Cover for the silencer box of an ejector that works inside a vacuum chamber. Positions count from the middle of the box, y toward the ejector's inner end.

The box opening is 80 x 90 mm, with a rubber frame seal of 87 x 97 round it that must be pressed flush with the housing's top face. That face has M3 threads at (±22, 52.5), (±47, 22), (±47, -22) and (±31, -52.5). A screen begins at y 59 and the end cap at y -59. An air tube passes overhead, 3.5 mm above the face, between x 6 and 18. The chamber is 112 wide here.

Inside the box the air is near atmospheric pressure; outside there is up to 750 mbar of vacuum, so the cover is pushed off its seat. 200 a year.

The vacuum lifts this lid with 87 x 97 x 0.075 = 633 N, about 79 N for each of its eight M3 screws. What matters is how far it bulges toward the tube.

A flat sheet of 3 mm 6061-T6 leaves 0.5 mm below the tube. Taken as simply supported over the 94 mm between its side screws, it bulges about 0.055 x 0.075 x 94⁴ / (70,000 x 3³) = 0.17 mm, with a stress near 25 MPa, so the gap stays open.

The plate is 104 x 115 with 2 mm corners, which clears the screen and the cap by 1.5 at either end. Its 3.4 holes match the threads one way round only, but either face may lie up. Laser cutting gives outline and holes in one go, and tumbling takes off the burr that could cut the seal.

CAD program (CadQuery, mm):

```python
"""Silencer lid."""

import cadquery as cq

CARTRIDGE_PITCH = 22
FLANK_X, PLATE_R = 47, 2  # line of the side screws, and the plate's corner radius
LID_T, LID_W, LID_L, LID_END_Y = 3, 104, 115, 52.5
LID_SCREWS = [(side * x, y) for x, y in ((CARTRIDGE_PITCH, LID_END_Y), (FLANK_X, 22), (FLANK_X, -22), (31, -LID_END_Y)) for side in (-1, 1)]  # over the housing's threads
M3 = (3, 0.5, 2.5, 3.4)


def plate_sketch(width, length, screws):
    return (
        cq.Sketch()
        .rect(width, length)
        .vertices()
        .fillet(PLATE_R)
        .reset()
        .push(screws)
        .circle(M3[3] / 2, mode="s")
        .reset()
    )


lid = cq.Workplane("XY").placeSketch(plate_sketch(LID_W, LID_L, LID_SCREWS)).extrude(LID_T)

result = lid
```
